- Ties a drone's two landing hoops together; one at the front, one at the rear, both from the same drawing. 600 a year.
- Datum: the bar's middle, on its axis; x to the drone's right, seen at the rear.
- Leg tubes: 25 mm across, leaning 9.4° inward, their axes crossing the bar's line at x ±220.3. The bar must not touch them.
- Clamps grip it from x ±168.3 outward, on a 16 mm bore. An M3 screw passes through each at x ±177.3, 20° from level and rising rearward.
- The rear bar also carries an 80 g radar: two vertical M3 screws at x 34 and 106, on saddles of 8 mm radius.
- In a hard landing the hoops pull on it with about 100 N.
- Stubble, mud and spray.

Nothing here needs more than a straight tube with cross holes. I saw 16 × 1.5 mm tube in 6063-T6 to 410.5 mm and drill it in a jig.

Each end stops 15 mm short of the leg's axis, which leaves about 1 mm to the leaning tube at the nearest corner and 37 mm inside the clamp. The landing pull of 100 N on 68 mm² of metal is only 1.5 MPa. The M3 screws bear it on two 1.5 mm walls at about 11 MPa, so they also stop the bar from sliding or turning.

All four holes are 3.4 mm. The radar's pair stands at 70° to the clamps', so that the radar looks straight down although the clamps follow the raked legs. Drilling every bar alike leaves two spare holes at the front and saves a second part.

CAD program (CadQuery, mm):

```python
"""Crossbar. Its z runs along the clamp screws: on the rear bar that is rearward, 20 degrees above level."""

import math
import cadquery as cq

BOTH = (1, -1)


def slope(angle):
    return math.tan(math.radians(angle))


LEG_LEAN = 10
LEG_RAKE = 20
FOOT_X = 251
BAR_HEIGHT, BAR_D, BAR_WALL, BAR_SHORT = 177, 16, 1.5, 15
TEE_BOLT_X = 43
RADAR_X = -70
RADAR_SCREW_X = 36
SCREW_HOLE_D = 3.4

TEE_X = FOOT_X - BAR_HEIGHT * math.sin(math.radians(LEG_LEAN))
BAR_HALF = TEE_X - BAR_SHORT
BAR_TILT = math.atan(slope(LEG_RAKE) / math.cos(math.radians(LEG_LEAN)))  # the bar's z above level

# The bar's x runs against the product's x; the radar screws are upright in the product.
RADAR_PLANE = cq.Plane(origin=(0, 0, 0), xDir=(1, 0, 0), normal=(0, math.cos(BAR_TILT), math.sin(BAR_TILT)))

tee_holes = (
    cq.Workplane("XY")
    .pushPoints([(s * (TEE_X - TEE_BOLT_X), 0) for s in BOTH])
    .circle(SCREW_HOLE_D / 2)
    .extrude(BAR_D / 2, both=True)
)
radar_holes = (
    cq.Workplane(RADAR_PLANE)
    .pushPoints([(-(RADAR_X + s * RADAR_SCREW_X), 0) for s in BOTH])
    .circle(SCREW_HOLE_D / 2)
    .extrude(BAR_D / 2, both=True)
)

bar = (
    cq.Workplane("YZ")
    .circle(BAR_D / 2)
    .circle(BAR_D / 2 - BAR_WALL)
    .extrude(BAR_HALF, both=True)
    .cut(tee_holes)
    .cut(radar_holes)
)

result = bar
```
